- Covers a robot's left wheel well and holds down the wheel's swing arm.
- Datum: floor under the axle, on the robot's centreline; x left, y rearward, z up.
- Chassis well: x 99.5–136.4, y −67.4 to 37.5, rim at z 28. Screws of 2.9 mm at (119, −72.8), (141.8, −40), (112, 42.9).
- Journals at z 28, lower halves in the chassis: 27.6 mm (inner wall) and 8 mm (outer wall) at y −52; 4.4 mm (inner wall) at y −22.
- Wheel: 70 mm, x 101–119. Deck above: z 74.
- The arm's gear case, radius 20 round the axle (z 35), x 120–134.6, must stop here: 110 N upward.
- Spring, 6 mm thick: pulls from (126.7, −52.1, 63), 77.5 mm inside its hooks, 11.4 N; fitted last, from above.
- Microswitch, trips 6.9 ± 0.3 from its two holes (2 mm, 6.5 apart): pressed by the dropped arm's fin (x 112–128) at z 48, y −52. With the arm up, the fin leans forward to y −62.5, z 45.5.
- 30,000 yearly.

Only 4 mm lie between wheel and deck, so the hood's roof is 1.8 mm thick with its top at z 73.2. That leaves 1.4 mm over the tyre and 0.8 under the deck. Elsewhere the hood steps down, to z 46 in front and 64 at the rear.

I mould it in ABS with 2 mm walls. Its lower edge closes the upper halves of the three journals, and three ears take the screws.

A rib from roof and outer wall ends at z 55, straight above the axle, where the gear case lands. The 110 N thus go into two walls at once.

The spring drops in through a slot in the roof. Its rear loop goes over a 3.2 mm post on the rear shelf, whose back lies at −52.1 + 77.5 = 25.4.

A bracket carries the switch on two 1.95 mm pegs at z 54. The fin then comes to 6 mm from the holes, 0.6 past the latest trip point. These pegs point sideways, but they lie open from above and, through the fin's window, from below. The mould's halves meet at their axis, so it needs no slide. Under the pegs the bracket's face leans 0.05 mm against the core's way out; there the mould makes it upright.

The part in build123d (millimetres):

```python
"""Left carrier."""

from functools import cache
from build123d import *

WALL, DRAFT = 2, 0.6
COVE = WALL / 2
CLEAR = {2.2: 2.4, 2.9: 3.2}
SWITCH_PITCH = 6.5
SWITCH_REACH = 6
WHEEL_D = 70
ARM_X = 120
ARM_Y = -52
ARM_Z = 28
CASE_SPLIT = 8
FINAL_R = 20
WELL_X, WELL_Y, CARRIER_TOP, SHELF, REAR_SHELF = (99.5, 136.4), (-67.4, 37.5), 73.2, 46, 64
SLEEVE_D, TRUNNION_D = 27.6, 8
CARRIER_SCREWS = [(119, -72.8), (141.8, -40), (112, 42.9)]
HORN_FRONT = -4.5
HORN_T = 2.6
ANCHOR_Y = 22
FIN_R, NOOK = 20, (ARM_X - 0.4, ARM_Y + 6)  # the fin that presses the wheel's switch; the corner of the hood beside that switch
WHEEL_SWITCH = (NOOK[0] - WALL, ARM_Y - 5.4, ARM_Z + FIN_R + SWITCH_REACH)
FLOAT_Y = -22
FLOAT_PIN = 4.4
ADD = Mode.ADD
CUT = Mode.SUBTRACT
FROM_LEFT = Plane.YZ  # outlines in y and z; heights count toward +x
SPRING_X = ARM_X + CASE_SPLIT - HORN_T / 2


def rect(x0, x1, y0, y1, r=0):
    return poly([(x0, y0), (x1, y0), (x1, y1), (x0, y1)], r)


def poly(points, r=0):
    face = Face(Wire.make_polygon(points))
    face = face if face.normal_at().Z > 0 else Face(Wire.make_polygon(points[::-1]))
    return face.fillet_2d(r, face.vertices()) if r else face


def discs(points, d):
    return [Face(Wire.make_circle(d / 2, Plane((x, y, 0)))) for x, y in points]


def disc(at, d):
    return discs([at], d)[0]


def prism(outline, z0, z1, draft=DRAFT, on=Plane.XY, rounding=0):
    """The outline at z0, drawn to z1; it narrows on the way by the draft, and its far edges may be rounded."""
    solid = Solid.extrude(outline, (0, 0, z1 - z0))
    if draft:
        walls = [f for f in solid.faces() if abs(f.normal_at().Z) < 0.5]
        solid = solid.draft(walls, Plane.XY, draft if z1 > z0 else -draft)
    if rounding:
        solid = solid.fillet(rounding, solid.faces().sort_by(Axis.Z)[-1 if z1 > z0 else 0].edges())
    return on.offset(z0) * solid


def pad(outlines, z0, z1, draft=DRAFT, on=Plane.XY, mode=ADD, rounding=0):
    add([prism(o, z0, z1, draft, on, rounding) for o in (outlines if isinstance(outlines, list) else [outlines])], mode=mode)


def pocket(outlines, z0, z1, draft=DRAFT, on=Plane.XY, rounding=0):
    pad(outlines, z0, z1, draft, on, CUT, rounding)


def holes(points, d, z0, z1, on=Plane.XY):
    pocket(discs(points, d), z0, z1, 0, on)


def sided(s, x0, x1, y0, y1, r=0):
    return rect(*sorted((s * x0, s * x1)), y0, y1, r)


def switch_pegs(at):
    return [(at[0] + k * SWITCH_PITCH / 2, at[1]) for k in (-1, 1)]


def carrier_ears(s, root=0.8):
    (fx, fy), (ox, oy), (rx, ry) = CARRIER_SCREWS
    return [sided(s, fx - 3.2, fx + 3.2, fy - 3.2, WELL_Y[0] - root, 2), sided(s, WELL_X[1] + root, ox + 3.2, oy - 3.2, oy + 3.2, 2),
            sided(s, rx - 3.2, rx + 3.2, WELL_Y[1] + root, ry + 3.2, 2)]


def cradle_seats(s, reach=3):
    """Seats of the wheel arm's sleeve and trunnion and of the roller housing's trunnion, in the walls of a wheel well."""
    inner, outer = WELL_X
    seats = [(ARM_Y, SLEEVE_D + 0.4, inner + 1, inner - reach), (ARM_Y, TRUNNION_D + 0.3, outer - 1, outer + reach), (FLOAT_Y, FLOAT_PIN + 0.3, inner + 1, inner - reach)]
    return [prism(disc((y, ARM_Z), d), s * x0, s * x1, 0, FROM_LEFT) for y, d, x0, x1 in seats]


def hood_plan(rear, grow):
    """The outline of the hood over wheel and spring, which leaves a nook for the switch."""
    (x0, x1), (x, y), riser = WELL_X, NOOK, ARM_Y + HORN_FRONT - 1.2
    front = [(x0 - grow, y - grow), (x - grow, y - grow), (x - grow, riser - grow), (x1 + grow, riser - grow)]
    corners = [(x1, rear), (ARM_X + 1, rear), (ARM_X + 1, WELL_Y[1])] if rear < WELL_Y[1] else [(x1, rear)]
    return poly(front + [(u + grow, v + grow) for u, v in corners] + [(x0 - grow, WELL_Y[1] + grow)], 1.6)


def fin_window():
    return prism(rect(ARM_X - CASE_SPLIT - 1, ARM_X + CASE_SPLIT + 1, ARM_Y - 12.5, ARM_Y + 2.5, 1), SHELF - 4, ARM_Z + FIN_R + 0.8)


@cache
def make_left_carrier():
    (x0, x1), (y0, y1), (face, y, z) = WELL_X, WELL_Y, WHEEL_SWITCH
    with BuildPart() as part:
        # Hood over wheel and spring, with a low shelf at each end
        for g, feature, cove in ((WALL, pad, 0), (0, pocket, COVE)):
            feature(rect(x0 - g, x1 + g, y0 - g, y1 + g, 1.6 + 0.7 * g), ARM_Z, SHELF - WALL + g, rounding=cove)
            feature(hood_plan(y1, g), ARM_Z, REAR_SHELF - WALL + g, rounding=cove)
            feature(hood_plan(ANCHOR_Y - 2, g), ARM_Z, CARRIER_TOP - 1.8 + 0.9 * g, rounding=cove)
        pad(carrier_ears(1), ARM_Z, ARM_Z + WALL, 0)
        holes(CARRIER_SCREWS, CLEAR[2.9], ARM_Z, ARM_Z + WALL)
        add(cradle_seats(1), mode=CUT)
        # Rib that the gear case bears on under the robot's weight
        pad(rect(SPRING_X + 4.3, x1 + 0.5, -1.2, 1.2), CARRIER_TOP - 1, WHEEL_D / 2 + FINAL_R - 0.02)
        # The spring is laid in from above, through a slot that the deck covers, and its rear loop drops over a post
        pocket(rect(SPRING_X - 3.4, SPRING_X + 3.9, ARM_Y + HORN_FRONT - 0.5, ANCHOR_Y - 4), CARRIER_TOP, CARRIER_TOP - WALL, 0)
        pocket(rect(SPRING_X - 3.4, SPRING_X + 3.9, ANCHOR_Y - 5, ANCHOR_Y + 0.1), CARRIER_TOP, REAR_SHELF - WALL)
        pad(disc((SPRING_X, ANCHOR_Y + 1.8), 3.2), REAR_SHELF, CARRIER_TOP)
        # The switch hangs on a bracket over the fin's window
        pad(rect(face, face + WALL, y - 6.6, y + 6.6), SHELF, z + 3)
        pad(discs(switch_pegs((y, z)), 1.95), face + 1, face - 5, 0, FROM_LEFT)
        add(fin_window(), mode=CUT)
    return part.part


result = make_left_carrier()
```
